Each suction cup of a glazing robot gives 20 mm on two spring-loaded stems, so that it settles on a pane that isn't quite parallel. Design the guide for one stem; eight go into a machine, 1,600 a year.

The stem is a hardened steel shoulder, 16 mm in diameter. It slides in a 30 mm square steel block, whose bore and height will follow your part. Between the stem's head and the cup there are 82 mm, and the return spring, 25 mm across, needs at least 40 of them. An upright 400 kg pane puts 490 N on each stem, sideways, 99 mm in front of the guide. The stem slides only when the cup meets glass. Rain and glass dust reach it, and nobody will grease it often.

The sideways load acts far in front, so the guide mostly resists tipping, and length counts. At 36 mm, the moment about its middle is 490 x (99 + 18) = 57 N m. The edge pressure is about 57,000 / (16 x 36² / 6) = 17 MPa, which phosphor bronze bears at such rare, slow sliding. It also leaves 46 mm for the spring.

The bore is 16.2 mm. The 0.2 mm of play lets dust pass and allows the two stems of a cup to slide unequally when the pane is askew.

The outside is 22 mm, with 0.08 mm of press: a wall of 2.9 mm, and 4 mm of steel left in the block at its thinnest. Bore and outside are turned in one chucking, so they run true. The bore is reamed after pressing, and 0.8 mm chamfers lead bush and stem in.

CAD program (FreeCAD, mm):

```python
"""Stem bush."""

import FreeCAD as App
import Part
from FreeCAD import Vector

lead_in = 0.8
bush_press = 0.08
stem_bush = (16.2, 22, 36)


def half_section(points):
    """The (radius, z) section of a round piece."""
    corners = [Vector(r, 0, z) for r, z in points]
    return Part.Face(Part.makePolygon(corners + corners[:1]))


def ring_section(bore, outside, length, edge=lead_in):
    a, b = bore / 2, outside / 2
    return [(a + edge, 0), (b - edge, 0), (b, edge), (b, length - edge), (b - edge, length), (a + edge, length), (a, length - edge), (a, edge)]


def bush_section(size):
    return ring_section(size[0], size[1] + bush_press, size[2])


def bush(size):
    """Drawn as it runs: the bore is reamed to size once it is pressed in"""
    return half_section(bush_section(size)).revolve(Vector(0, 0, 0), Vector(0, 0, 1), 360)


result = bush(stem_bush)
Part.show(result)
```
